- Job: a cross-beam low in a generator's frame that carries the inverter's two brackets and helps to carry the battery tray.
- Datum: the beam's middle plane (x = 0), the frame's middle (y = 0), the floor (z = 0).
- Sills: two round tubes 25.4 across, along x, with axes at y = ±227.8, z = 83.2. The beam spans between them.
- Brackets: flat feet 36 wide at y = −55 and y = 85, reaching from x = −24 to x = 6, with their undersides at z = 85.
- Battery tray: its heel rests at z = 85, y = 192.
- Load: inverter 3 kg and battery 2.4 kg, with knocks of 5 g.
- Outdoors, splashed from below.
- 30,000 a year.

Taking both masses at mid-span is the worst case: 5.4 kg at 5 g is 265 N, and over the 430 mm between the sills that makes 28.5 N m. A flat strip would sag, so the section is a hat, folded from 1.9 sheet: 16.4 high, 54 wide over its brims, with a crown 25.8 wide. Its modulus, with the bends' round corners counted, is about 660 mm³, which gives 43 MPa.

The crown's top lies at z = 85, where the feet and the tray need it. The crown is cut off at y = ±215.1 and butts against the sills. The brims run on as two tongues 9.5 wide at each end and pass under the tubes, so the beam locates itself in height for welding. The welds carry the weight.

DC01 is blanked flat and folded with four bends, all parallel. The inside radii equal the sheet's thickness. Bare DC01 would rust in the splashes, so the beam is powder-coated with the frame after welding.

The model, in build123d:

```python
"""Inverter bearer. Here z = 0 is the crown's top, which lies 85 above the floor."""

import math
from build123d import *

X, Y, Z = "X", "Y", "Z"
GA14 = 1.9
FRAME_W = 481
FRAME_BOTTOM = 70.5
TUBE = 25.4
POST_Y = (FRAME_W - TUBE) / 2
INNER_Y = POST_Y - TUBE / 2
CROSS_TOP = 85
BEARER_W = 54
BEARER_HAT = 22


def around(axis, count, start=0):
    """A circular pattern about an axis."""
    return Locations(*[Rot(**{axis: start + k * 360 / count}) for k in range(count)])


def rect(u0, u1, v0, v1, r=0):
    return [(u0, v0, r), (u1, v0, r), (u1, v1, r), (u0, v1, r)]


def symmetric(half):
    return [*half, *[(-p[0], *p[1:]) for p in reversed(half)]]


def corners(outline):
    """Each corner with its radius and the ways in and out."""
    points = [Vector(*p[:2]) for p in outline]
    for k, p in enumerate(points):
        yield p, (*outline[k], 0)[2], (p - points[k - 1]).normalized(), (points[(k + 1) % len(points)] - p).normalized()


def closed(runs):
    """The face inside single points and three-point arcs, joined by lines."""
    edges = []
    for run, following in zip(runs, [*runs[1:], runs[0]]):
        if len(run) == 3:
            edges.append(Edge.make_three_point_arc(*run))
        if (Vector(run[-1]) - Vector(following[0])).length > 1e-6:
            edges.append(Edge.make_line(run[-1], following[0]))
    return Face(Wire(edges))


def sketch(outline):
    if isinstance(outline, (Face, Sketch)):
        return outline.face()
    runs = []
    for p, r, way_in, way_out in corners(outline):
        half = math.radians(way_in.get_angle(way_out)) / 2
        reach = r * math.tan(half)
        runs.append((p - way_in * reach, p + (way_out - way_in).normalized() * (r / math.cos(half) - r), p + way_out * reach) if r else (p,))
    return closed(runs)


def shifted(p, way_in, way_out, d):
    """A corner moved by d to the left of both its edges."""
    q = p + Vector(-way_in.Y - way_out.Y, way_in.X + way_out.X) * (d / (1 + way_in.dot(way_out)))
    return q.X, q.Y


def strip(line, t):
    """The section of bent sheet: line is one face and the metal lies to its left. Inside radii are t unless a corner names its own."""
    near, far = [], []
    for k, (p, r, a, b) in enumerate(corners(line)):
        a, b = (b, b) if k == 0 else (a, a) if k == len(line) - 1 else (a, b)
        r, bend = r or t, a.cross(b).Z
        radii = (0, 0) if abs(bend) < 1e-9 else (r + t, r) if bend > 0 else (r, r + t)
        near.append((p.X, p.Y, radii[0]))
        far.append((*shifted(p, a, b, t), radii[1]))
    return near + far[::-1]


def plane(axis, h):
    return {X: Plane.YZ.offset(h), Y: Plane.XZ.offset(-h), Z: Plane.XY.offset(h)}[axis]


def level(shape, axis, h):
    """The edges that lie wholly at h along the axis."""
    return [e for e in shape.edges() if all(abs(getattr(e @ k, axis) - h) < 1e-3 for k in (0, 0.4, 1))]


def slab(axis, outline, a, b, draft=0, edge=0):
    """An outline extruded from a to b; it narrows by draft toward b, where its rim is rounded by edge."""
    face, way = plane(axis, a) * sketch(outline), Vector(**{axis: b - a}).normalized()
    body = extrude(face if face.normal_at().dot(way) > 0 else -face, abs(b - a), dir=way, taper=draft, mode=Mode.PRIVATE).solid()
    return body.fillet(edge, level(body, axis, b)) if edge else body


def pad(axis, outline, a, b, draft=0, edge=0, mode=Mode.ADD):
    add(slab(axis, outline, a, b, draft, edge), mode=mode)


def pocket(axis, outline, a, b, draft=0, edge=0):
    pad(axis, outline, a, b, draft, edge, Mode.SUBTRACT)


def hat_section(width, hat):
    """Its brims pass under the sills and its crown butts against them."""
    brim, notch = FRAME_BOTTOM - GA14 - CROSS_TOP, hat / 2 + 6.5
    pad(Y, strip(symmetric([(-width / 2, brim), (-hat / 2, brim), (-hat / 2, -GA14)]), GA14), -POST_Y - 3, POST_Y + 3)
    with around(Z, 2):
        pocket(Z, rect(-notch, notch, INNER_Y, FRAME_W, 1.5), 1, -20)


with BuildPart() as part:
    hat_section(BEARER_W, BEARER_HAT)

result = part.part
```
